- One part to carry a conduit retractor on one side of a robot's forearm and four hose couplings on the other.
- Datum: the top of two pads on the forearm, on its centreline. Their four M8 threads lie ±75 mm along and ±20 mm across. The pads end 34 mm from the centreline, and each is 44 mm long along the forearm.
- Retractor: hangs with its top level with the pads; M8 threads at ±75 mm along, 130 and 170 mm to the right. It weighs 7.5 kg and its conduit pulls with 300 N.
- Couplings: M20, upright, in a row along the forearm, 48 mm apart, the row's middle 6 mm nearer the elbow than the pads' middle, 160 mm to the left, seated 95 mm below the pads. Spanner size 27 mm.
- The forearm is a tube of up to 85 mm radius, its axis 96 mm below the pads.
- Dust, splashes, fast swinging. 1,200 a year.

The two loads sit at different heights on either side of the tube. A sheet bent twice into a step joins them: a flat top over pads and retractor, a wall down the left side, and a lip for the couplings. Laser cutting makes every hole in the flat blank.

The worst place is the top plate where it leaves the pads. The retractor hangs 116 mm further out, so (74 + 300) N × 0.116 m = 43 N m. Spread over the whole plate of 204 × 5 mm, with 850 mm³, that is 51 MPa. But the two pads hold only 88 mm of it, which has 367 mm³ and sees up to 118 MPa. An allowance of 2 g for fast swinging adds 147 N and makes it 165 MPa, still under the 235 MPa at which S235 yields.

The wall's inner face is 105 mm from the centreline, which leaves 20 mm to the tube. The lip reaches 200 mm out, 40 mm past the couplings. Their holes are 20.5 mm, and at 48 mm pitch a 27 mm spanner fits between neighbours. The eight 9 mm holes let M8 screws go in from above, for pads and retractor alike. Both bends have a 12 mm inner radius. The sheet is painted.

The model, in build123d:

```python
"""Saddle. x = 0 is the elbow's axis, so the middle of the pads is at x = -422; z = 0 is the pads' top, and +y is to the right."""

import math
from build123d import *

CLEARANCE = {3: 3.4, 4: 4.5, 6: 6.6, 8: 9, 10: 11, 12: 13.5, 16: 17.5}


def corners_of(length, width, x=0, y=0):
    return [(x + i * length / 2, y + j * width / 2) for i, j in ((-1, -1), (1, -1), (1, 1), (-1, 1))]


SADDLE_X = -422
SADDLE_LENGTH = 204
SADDLE_THICKNESS = 5
SADDLE_BEND = 12
SADDLE_NEAR, SADDLE_FAR, SADDLE_LIP, SADDLE_DROP = -110, 190, -200, 100
SADDLE_SCREWS, RETRACTOR_SCREWS = corners_of(150, 40, SADDLE_X), corners_of(150, 40, SADDLE_X, 150)
BULKHEADS = [(x, -160) for x in (-488, -440, -392, -344)]


def on_x(x, way=1, y=0, z=0):
    return Plane((x, y, z), x_dir=(0, 1, 0), z_dir=(way, 0, 0))


def on_z(z, way=1, x=0, y=0):
    return Plane((x, y, z), x_dir=(1, 0, 0), z_dir=(0, 0, way))


def outline(points):
    """A face through corners (x, y) or (x, y, radius)."""
    turns = []
    for before, here, after in zip([points[-1], *points], points, [*points[1:], points[0]]):
        corner = Vector(here[:2])
        if len(here) == 2:
            turns.append([corner])
            continue
        back, on = (Vector(before[:2]) - corner).normalized(), (Vector(after[:2]) - corner).normalized()
        half = math.radians(back.get_angle(on)) / 2
        leg, crown = here[2] / math.tan(half), here[2] / math.sin(half) - here[2]
        turns.append([corner + back * leg, corner + (back + on).normalized() * crown, corner + on * leg])
    edges = []
    for turn, following in zip(turns, [*turns[1:], turns[0]]):
        if len(turn) == 3:
            edges.append(Edge.make_three_point_arc(*turn))
        edges.append(Edge.make_line(turn[-1], following[0]))
    return Face(Wire(edges))


def disc(diameter, x=0, y=0):
    return Pos(x, y) * Face(Wire.make_circle(diameter / 2))


def pierce(plane, points, d, depth):
    """Plain holes, down from the plane."""
    extrude([plane * disc(d, *p) for p in points], depth, dir=-plane.z_dir, mode=Mode.SUBTRACT)


BULKHEAD_HOLE = 20.5

t, r, wall, lip = SADDLE_THICKNESS, SADDLE_BEND, SADDLE_NEAR, -SADDLE_DROP
side = outline([(SADDLE_FAR, 0), (SADDLE_FAR, t), (wall, t, r + t), (wall, lip + t, r), (SADDLE_LIP, lip + t), (SADDLE_LIP, lip), (wall + t, lip, r + t), (wall + t, 0, r)])
with BuildPart() as part:
    extrude(on_x(SADDLE_X - SADDLE_LENGTH / 2) * side, SADDLE_LENGTH, dir=(1, 0, 0))
    pierce(on_z(t), SADDLE_SCREWS + RETRACTOR_SCREWS, CLEARANCE[8], t)
    pierce(on_z(lip + t), BULKHEADS, BULKHEAD_HOLE, t)

result = part.part
```
